A finger of a prosthetic hand is drawn closed by a 6 mm rod on a lead screw, and this part holds screw, rod and motor in line. Take the screw's axis and the fixed knuckle's rear face as zero. The rod's 6 mm part is 12 mm long; its front end starts there and slides 20.5 mm back. The screw turns in a 5.5 mm bush, 2 mm long, ending 36 mm back, and pulls forwards with up to 980 N on a 10 mm thrust bearing seated 37 mm back. The motor, 10 mm in diameter, lies 9 mm above; its face is 34.5 mm back with the shaft to the rear, a 4.5 mm pilot and two M1.6 screws on a 3.7 mm radius. The chassis is 5 mm below, with M2 screws 17 mm back and 4.7 mm to each side. The knuckle's feet, 8 mm apart, reach back 6 mm. Yearly quantity: 1,200.

The screw's pull enters at the rear and should leave at the front without loading the chassis screws. So the body is a strut whose nose rests against the knuckle. The nose is 7.8 mm wide, to pass between the feet, and 8.7 mm high. Less the 6 mm bore that leaves 39.6 mm², and 980 N makes 25 MPa.

The motor's underside is 4 mm above the axis, so the body stops at 3.7 mm. That leaves 0.7 mm over the bore. In the middle the body widens to 13 mm for the two M2 threads.

At the rear a plate 2.5 mm thick rises to carry the motor by its pilot and two clearance holes. It is flush with the thrust bearing's seat.

Rod and screw must share an axis, and the gears need their 9 mm spacing. I mill the body from 7075 and cut the rod's bore, the bush's seat and the pilot in one set-up.

The model, in OpenSCAD:

```openscad
// Actuator body. X points forwards and Z up; the knuckle's rear face is at X = -21, the screw's axis at Y = 0, Z = -12.

$fn = 96;
eps = 0.01;

BLOCK_BACK = -21;
SOLE = -17;
FOOT_BACK = -27;
FOOT_GAP = 8;
ROD_D = 6;
ROD_Z = -12;
ROD_DEPTH = 33.2;
MOTOR_D = 10;
MOTOR_Z = -3;
MOTOR_FACE = -55.5;
MOTOR_NOSE = 4.5;
MOTOR_SCREWS = [for (a = [45, 225]) 3.7 * [cos(a), sin(a)]];
ACTUATOR_W = 13;
ACTUATOR_TOP = -8.3;
ACTUATOR_BACK = -58;
SCREW_JOURNAL = 3.5;
SCREW_BUSH_X = -57;
SCREW_BUSH_D = 5.5;
ACTUATOR_FEET = [for (y = [4.7, -4.7]) [-38, y]];

nose = FOOT_GAP / 2 - 0.1;
edge = [[BLOCK_BACK, nose], [FOOT_BACK - 0.5, nose], [-35, ACTUATOR_W / 2], [-43, ACTUATOR_W / 2],
        [-49, MOTOR_D / 2], [ACTUATOR_BACK, MOTOR_D / 2]];

// A round hole along X between two limits.
module bore_x(from, to, d, y = 0, z = 0)
    translate([from, y, z]) rotate([0, 90, 0]) cylinder(d = d, h = to - from);

// A reamed blind hole up from z = 0, with the drill's deeper end and point.
module reamed(d, depth) {
    drill = d - 0.2;
    reach = depth + 0.6;
    rotate_extrude()
        polygon([[0, -eps], [d / 2, -eps], [d / 2, depth], [drill / 2, depth],
                 [drill / 2, reach], [0, reach + 0.3 * drill]]);
}

module body() {
    translate([0, 0, SOLE])
        linear_extrude(ACTUATOR_TOP - SOLE)
            polygon(concat(edge, [for (i = [len(edge) - 1 : -1 : 0]) [edge[i].x, -edge[i].y]]));
    translate([ACTUATOR_BACK, -MOTOR_D / 2, SOLE])
        cube([MOTOR_FACE - ACTUATOR_BACK, MOTOR_D, MOTOR_Z + MOTOR_D / 2 - SOLE]);
}

module actuator_holes() {
    // rod and screw
    translate([BLOCK_BACK, 0, ROD_Z]) rotate([0, -90, 0]) reamed(ROD_D, ROD_DEPTH);
    bore_x(SCREW_BUSH_X, BLOCK_BACK + eps, SCREW_BUSH_D, z = ROD_Z);
    bore_x(ACTUATOR_BACK - eps, SCREW_BUSH_X + eps, SCREW_JOURNAL + 0.3, z = ROD_Z);

    // motor
    bore_x(ACTUATOR_BACK - eps, MOTOR_FACE + eps, MOTOR_NOSE, z = MOTOR_Z);
    for (p = MOTOR_SCREWS)
        bore_x(ACTUATOR_BACK - eps, MOTOR_FACE + eps, 1.8, y = p.y, z = MOTOR_Z + p.x);

    // feet
    for (p = ACTUATOR_FEET)
        translate([p.x, p.y, SOLE - eps])
            cylinder(d = 2, h = ACTUATOR_TOP - SOLE + 2 * eps);
}

difference() {
    body();
    actuator_holes();
}
```
